- Ties the two side plates of a sliding unwind stand together, and passes on the push that moves the stand sideways.
- The plates' inner faces are 1,200 mm apart. On each side three M8 screws come through, at heights 80, 180 and 280 mm above the floor, and reach 20 mm past the face.
- A steel pin 40 mm thick, joined to the wall's middle at height 120, takes the actuator. The actuator pushes along the wall with up to 2,000 N, 66 mm in front of its face.
- Nothing may touch the floor, and the top stays under 340 mm.
- The stand must not rack as it slides.
- 20 a year.

The push acts 66 mm off the wall's face, or 76 mm off its mid-plane, and tries to bend its middle with 152 N m. Half goes each way. Spread over the full height of a plate 315 mm high and 20 mm thick, that is under 4 MPa. Close to the pin it is more: if only a strip as wide as the pin took it, about 29 MPa. S235 of this thickness yields at 225 MPa, so load alone would still allow thinner steel.

The joint decides the thickness. The M8 screws enter the end faces, and 20 mm leaves 6 mm of steel on each side of the thread. They are tapped 22 mm deep, just past the screws' tips. Three screws spread over 200 mm of height keep the side plates from racking.

S235 lets the pin be welded on. The wall is a plain 1,200 × 315 mm rectangle, its lower edge 10 mm off the floor. It is laser-cut 2 mm over length at each end, because a laser's edge in 20 mm steel can be 0.3 mm out of square, and the screws would pull the side plates askew with it. Once the pin is welded on, the ends are milled square to length, drilled in a jig so that both match the plates, and masked with their threads while the rest is powder coated.

The model, in build123d:

```python
"""Cross wall."""

from build123d import *

RIGHT, LEFT, AFT, FORE, UP, DOWN = (Vector(v) for v in ((1, 0, 0), (-1, 0, 0), (0, 1, 0), (0, -1, 0), (0, 0, 1), (0, 0, -1)))
SIDES = (1, -1)
PITCH = {3: 0.5, 4: 0.7, 5: 0.8, 6: 1, 8: 1.25, 10: 1.5, 12: 1.75, 14: 2, 16: 2}
TAP_DRILL = {3: 2.5, 4: 3.3, 5: 4.2, 6: 5, 8: 6.8, 10: 8.5, 12: 10.2, 14: 12, 16: 14}
DRILL_POINT = 0.3  # 118 degree point, times the drill
INSIDE = 600
PLATE_T = 20
LIFT = 10  # the wall's lower edge, above the floor at z = 0
WALL_H = 325
WALL_BOLTS = (80, 180, 280)


def frame(origin, z_dir, x_dir=None):
    return Location(Plane(origin=origin, x_dir=x_dir, z_dir=z_dir))


def middle(pair):
    return (pair[0] + pair[1]) / 2


def span(pair):
    return abs(pair[1] - pair[0])


def between(a, b, mode=Mode.ADD):
    """In a sketch: the rectangle over the ranges a and b."""
    with Locations((middle(a), middle(b))):
        Rectangle(span(a), span(b), mode=mode)


def spun(contour):
    return Solid.revolve(Face(Wire.make_polygon([(r, 0, z) for r, z in contour])), 360, Axis.Z)


def note(p, **feature):
    """Keeps a feature's sizes with the piece, for its drawing and its programs."""
    vars(p).setdefault("features", []).append(feature)


def finished(p):
    part = p.part
    part.features = vars(p).get("features", [])
    return part


def hole(p, points, out, contour, **sizes):
    """Holes of this contour (radius, depth) into the face that looks toward out."""
    with Locations(*[frame(at, out) for at in points]):
        add(spun([(0, 0), *[(r, -z) for r, z in contour], *([(0, -contour[-1][1])] if contour[-1][0] else [])]), mode=Mode.SUBTRACT)
    for at in points:
        note(p, at=Vector(at), out=Vector(out), **sizes)


def tap(p, points, out, size, depth, blind=True):
    """A metric thread; a blind one is drilled three pitches deeper."""
    core, floor = TAP_DRILL[size], depth + 3 * PITCH[size] * blind
    below = [(core / 2, depth), (core / 2, floor), (0, floor + DRILL_POINT * core)] * blind
    hole(p, points, out, [(size / 2, 0), (size / 2, depth), *below], kind="hole", d=core, depth=floor, blind=blind, tap=size, thread=depth)


with BuildPart() as p:
    with BuildSketch(Plane.XZ):
        between((-INSIDE, INSIDE), (LIFT, WALL_H))
    extrude(amount=PLATE_T / 2, both=True)
    for side in SIDES:
        tap(p, [(side * INSIDE, 0, z) for z in WALL_BOLTS], RIGHT * side, 8, 22)

result = finished(p)
```
